Design the end closure through which a grab's cylinder rod slides. Lengths count outward from its inner face, where the piston would stop.

Neighbours:
- barrel: 60 mm bore, 75 mm outside, ending at 44 mm; it can be threaded up to 64 mm;
- rod: 34.95 mm, chromed;
- oil port: a 7 mm hole in the barrel wall at 4 mm, which must stay open;
- bronze guide bush, 41 mm outside, 20 mm long;
- rod seal 35 × 43 × 6 mm and wiper 35 × 41 × 5 mm, both polyurethane;
- O-ring 54.6 × 3 mm with a 1.4 mm back-up ring, towards the barrel;
- jaw levers, which come as near as 64 mm.

Oil at 300 bar pushes it outward with 56 kN. Once the jaws' blades are worn, the piston reaches it and pushes with up to 85 kN. Mud and grit lie on the rod. It must come out for new seals. 150 a year.

Rod, bush and seals must share one axis, so all the seats are turned in one chucking, from C45.

It screws into the barrel with M64 × 1.5. Nearly 13 mm of engaged thread takes the piston's 85 kN, or some 33 MPa over the thread's cylinder. A 74 mm flange seats on the barrel's end, and two 6 mm holes in its face take a pin spanner. The total length of 54 mm leaves 10 mm to the levers.

The first 8 mm are only 50 mm in diameter, so oil flows freely round them from the port. Then a nose of 59.94 mm fits the bore with 0.03 mm each side, too little for the back-up ring to creep into. The O-ring's groove is 5.6 mm wide for both rings.

Inside, from the oil outward, come the bush seat, the rod seal's groove and the wiper's groove. The 35.25 mm bore leaves 0.15 mm round the rod, so steel never touches chrome. But if it ran on for the 3 mm outside the wiper, scraped-off grit would jam in the gap and score the rod. So those last 3 mm are opened to 38 mm, which lets the grit out and still leaves the wiper a shoulder of 1.5 mm.

The part in build123d (millimetres):

```python
"""Gland."""

from dataclasses import dataclass
from build123d import *

DOWN = (0, 0, -1)


@dataclass
class Drilling:
    """A drilled hole: its mouth, direction, diameter and full depth, and its thread if it has one."""
    at: tuple
    along: tuple
    d: float
    depth: float
    tap: float = 0
    tap_depth: float = 0
    pitch: float = 0


BARREL_D = 75
ROD_BORE = 35
GLAND_IN = 44
GLAND_L = 54
GLAND_THREAD = 64
GLAND_THREAD_FROM = 25
GUIDE_D = 41
GUIDE_L = 20
GLAND_O_RING = (55.2, 12, 5.6)
ROD_SEAL = (43, 30, 6)
WIPER = (41, 46, 5)
GLAND_NOSE_D = 59.94
GLAND_BORE = 35.25
GLAND_MOUTH = 38  # outside the wiper, to let grit out
GLAND_OUT = [(49, 0), (50, 0.5), (50, 8), (GLAND_NOSE_D - 2, 8), (GLAND_NOSE_D, 9), (GLAND_NOSE_D, GLAND_THREAD_FROM), (GLAND_THREAD - 2, GLAND_THREAD_FROM), (GLAND_THREAD, GLAND_THREAD_FROM + 1),
             (GLAND_THREAD, GLAND_IN), (BARREL_D - 1, GLAND_IN), (BARREL_D - 1, GLAND_L - 1), (BARREL_D - 3, GLAND_L)]
GLAND_INSIDE = [(GUIDE_D + 1, 0), (GUIDE_D, 0.5), (GUIDE_D, GUIDE_L), (GLAND_BORE, GUIDE_L),
                (GLAND_BORE, WIPER[1] + 1), (GLAND_MOUTH, WIPER[1] + 1), (GLAND_MOUTH, GLAND_L)]  # the wiper's groove takes away the step
GLAND_RELIEF = (GLAND_THREAD - 2.4, GLAND_IN - 4.15, 4.15)
GLAND_HOLES = [Drilling((0, y, GLAND_L), DOWN, 6, 6) for y in (-29, 29)]


def section(outside, inside=None):
    """Half section of a round piece."""
    inside = inside or [(0, outside[0][1]), (0, outside[-1][1])]
    with BuildSketch(Plane.XZ, mode=Mode.PRIVATE) as sketch:
        Polygon(*dict.fromkeys((d / 2, z) for d, z in outside + inside[::-1]), align=None)
    return sketch.sketch


def band(d0, d1, z, width):
    return section([(max(d0, d1), z), (max(d0, d1), z + width)], [(min(d0, d1), z), (min(d0, d1), z + width)])


def groove(grooves, to):
    for d, z, width in grooves:
        revolve(band(d, to, z, width), Axis.Z, mode=Mode.SUBTRACT)


def drill(holes):
    for h in holes:
        thread = [(h.tap, -0.5), (h.tap, h.tap_depth), (h.d, h.tap_depth)] if h.tap else [(h.d, -0.5)]
        shape = section(thread + [(h.d, h.depth), (0, h.depth + 0.3 * h.d)])
        revolve(Plane(Vector(h.at), z_dir=Vector(h.along)) * shape, Axis(h.at, h.along), mode=Mode.SUBTRACT)


with BuildPart() as piece:
    revolve(section(GLAND_OUT, GLAND_INSIDE), Axis.Z)
    groove([GLAND_O_RING, GLAND_RELIEF], GLAND_THREAD + 1)
    groove([ROD_SEAL, WIPER], ROD_BORE)
    drill(GLAND_HOLES)

result = piece.part
```
